Inside a welding robot's forearm, the torch cable shares a hollow shaft with the thin wires of two motors. Design the piece that keeps them apart. It is fixed to the forearm, which rolls 150° each way, and the wires twist round it.

Measure rearward along the roll axis from the front face of the forearm's inner wall:

- 0 to 7 mm: that wall, with a 50 mm hole on the axis. A bought rubber grommet fills the space round your part.
- 137 mm: an M5 boss, 27 mm to the side, for a bought cushioned clip.
- 221 to 330 mm: the hollow shaft, 60 mm bore. The opening ahead of it narrows to 59.6 mm.

Cover at least 75 mm of the shaft. The wires form a bundle about 8 mm thick and need 10 mm of radial room. The torch cable is 23 mm thick, and its 26 mm plug must be drawn through. Loads are only cable drag and shaking. We build 800 robots a year.

The plug sets the inside and the wires set the outside. A 29 mm bore passes the 26 mm plug with 1.5 mm a side. With a 1.5 mm wall the outside is 32 mm, which leaves (59.6 − 32) / 2 = 13.8 mm for the wires at the narrowest place.

A plain acetal tube does the whole job. It is smooth against both cable jackets, it insulates, and at 310 mm long it weighs about 63 g. It is sawn from tube stock and the ends are deburred; nothing else is machined, because grommet and clip hold it by its round outside.

It starts 6 mm ahead of the inner wall, so the cable meets the tube before the grommet. It ends at 304 mm, having covered 83 mm of the shaft. The shaft's last 26 mm stay open, so the wires must be clipped well to the side behind it. The thin wall is enough because the clip holds the tube near its middle and only cable drag loads it.

The part in CadQuery (millimetres):

```python
"""Guide tube. It turns with the forearm, and keeps the torch cable from the wrist motors' wires in the roll shaft.
z runs rearward from the tube's front end, which lies 6 mm ahead of the inner wall's front face."""

import cadquery as cq

GUIDE_D = 32
GUIDE_WALL = 1.5
GUIDE_LENGTH = 310

result = (
    cq.Workplane("XY")
    .circle(GUIDE_D / 2)
    .circle(GUIDE_D / 2 - GUIDE_WALL)
    .extrude(GUIDE_LENGTH)
)
```
